Design the door that shuts a small quadcopter's battery bay and that a customer opens by hand at every battery change, 100,000 a year. The bay's mouth faces aft, 18.4 mm wide and 8.5 mm high with 2.1 mm corners, and its top edge meets the flat underside of the tail, which runs 14.2 mm further aft and rises at 0.5°. That meeting line, at mid-width, is the datum. The tail floor is about 1 mm thick and has a window 9.4 mm wide, from 10.2 to 12.45 mm aft. The cell ends 1.4 mm inside the mouth, behind a foam pad of 9 × 4 mm that sticks to the door, and pushes aft with 4.2 N in a crash. It is 7 mm thick, but only 4.2 mm over its last 5.5 mm, with its mid-height 4.75 mm below the datum. At 4.75 mm below the datum, two 1.2 mm leads must pass out 6.2 and 7.5 mm to one side, and a 0.2 mm pull tab 5.1 to 7.9 mm to the other.

The tail's window invites a latch that lies under the tail, where a fingertip reaches it. It bends at every battery change, so the door is moulded in PA6.

The latch is 9 mm wide and 1.15 mm thick at its root. Its barb sits 11.1 mm behind the plate and rises about 0.8 mm into the window. Bending it clear strains the root by 1.5 × 1.15 × 0.82 / 11.1² = 1.1 %, which nylon bears repeatedly. The barb's holding face is square, so the cell's push doesn't cam it out. The tip runs 2 mm past the tail, for the finger.

A latch at the top alone would let the bottom swing open. Four lips, 6 mm long and with 0.05 mm of play, enter the bay's corners and stop that. They pass above and below the cell's thin end and stop 0.95 mm short of its full thickness. Between them the plate is bare for the foam.

The plate is 1.25 mm thick. A 1.6 mm high slot in each side edge lets leads and tab slip in sideways, and a small ridge gives grip.

CAD program (CadQuery, mm):

```python
"""Battery door. A plate with four long lips that fit the bay closely, a grip, notches for the leads and the pull tab, and a barbed spring arm that lies under the tail.
x points forward and z up; the brief's datum is at (-12.6, 0, 27.55)."""

import math
import cadquery as cq

BAY = dict(rear=-12.6, front=20.8, half=8.9, floor=19.3, roof=27.2, r=1.8)  # at its closed end
BAY_DRAFT = 0.5
DOOR = dict(half=10.1, bottom=18.3, t=1.25, lip=6.0, lip_t=1.3, play=0.05)
LATCH = dict(half=4.5, t=1.15, hook=-25.0, tip=-28.8, catch=0.8)  # 5 N at the barb; 3.5 N on its tip lets it go
CELL = dict(long=32.0, wide=17.0, thick=7.0, head=5.5, head_thick=4.2)
CELL_Z = BAY["floor"] + CELL["thick"] / 2
TAIL_FLOOR = 27.55


def lean(degrees):
    return math.tan(math.radians(degrees))


def frame(y0, y1, z0, z1, x, r=0.0):
    """An upright rectangle across x with round corners."""
    wire = cq.Wire.makePolygon([(x, y0, z0), (x, y1, z0), (x, y1, z1), (x, y0, z1)], close=True)
    return wire.fillet2D(r, wire.Vertices()) if r else wire


def pad(y0, y1, z0, z1, x0, x1, r=0.0, draft=1.0):
    """A rib, pad or pocket with these sizes at x0, that narrows toward x1 (or widens, with a negative draft)."""
    less = abs(x1 - x0) * lean(draft)
    near = frame(y0, y1, z0, z1, x0, r)
    far = frame(y0 + less, y1 - less, z0 + less, z1 - less, x1, r and max(r - less, 0.1))
    return cq.Workplane(obj=cq.Solid.makeLoft([near, far], True))


def bay_faces(x):
    """The heights of the bay's floor and roof at x."""
    more = (BAY["front"] - x) * lean(BAY_DRAFT)
    return BAY["floor"] - more, BAY["roof"] + more


d, k = DOOR, LATCH
x, top = BAY["rear"] - d["play"], TAIL_FLOOR - d["play"]
floor, roof = bay_faces(x)
half, hook, tip, end = BAY["half"] + roof - BAY["roof"] - d["play"], k["hook"], k["tip"], x + d["lip"]


def back(at):
    return top + (x - at) * lean(0.6)


def under(at):
    return top - k["t"] + (x - at) * lean(1.2)


crest = back(hook) + d["play"] + k["catch"]
side = [
    (x - 1, top),
    (hook + 2, back(hook + 2)),
    (hook + 0.4, crest),
    (hook, crest),
    (hook, back(hook)),
    (tip, back(hook) - 0.04),
    (tip, under(tip)),
    (x - 1, under(x - 1)),
]
latch = (
    cq.Workplane("XZ")
    .polyline(side)
    .close()
    .extrude(12, both=True)
    .intersect(pad(-k["half"], k["half"], top - 4, top + 4, x, tip - 1, draft=0.6))
)

spigot = (
    pad(-half, half, floor + d["play"], roof - d["play"], x, end, BAY["r"] + 0.3, BAY_DRAFT)
    .faces(">X")
    .edges()
    .chamfer(0.3)
    .intersect(pad(-8.2, 8.2, 0, 40, x, 0, draft=0.6))
)
lips = (
    spigot
    .cut(pad(-12, 12, floor + d["lip_t"], roof - d["lip_t"], x, 0, draft=-0.6))
    .cut(pad(-3.5, 3.5, 0, 40, x, 0, draft=-0.6))
)

grip = pad(-2.8, 2.8, floor + 1, floor + 2.1, x - d["t"], x - d["t"] - 1.6, 0.4)
notch = pad(4.9, d["half"] + 1, CELL_Z - 0.8, CELL_Z + 0.8, x + 0.1, x - 2, 0.7, -1)

outline = [(d["half"] - 2.6, d["bottom"]), (d["half"] - 0.8, d["bottom"] + 0.9), (d["half"], d["bottom"] + 2.6), (d["half"], top)]
door = (
    cq.Workplane("YZ", origin=(x, 0, 0))
    .polyline(outline + [(-y, z) for y, z in outline[::-1]])
    .close()
    .extrude(-d["t"])
    .union(latch)
    .union(lips)
    .union(grip)
    .cut(notch)
    .cut(notch.mirror("XZ"))
)

result = door
```
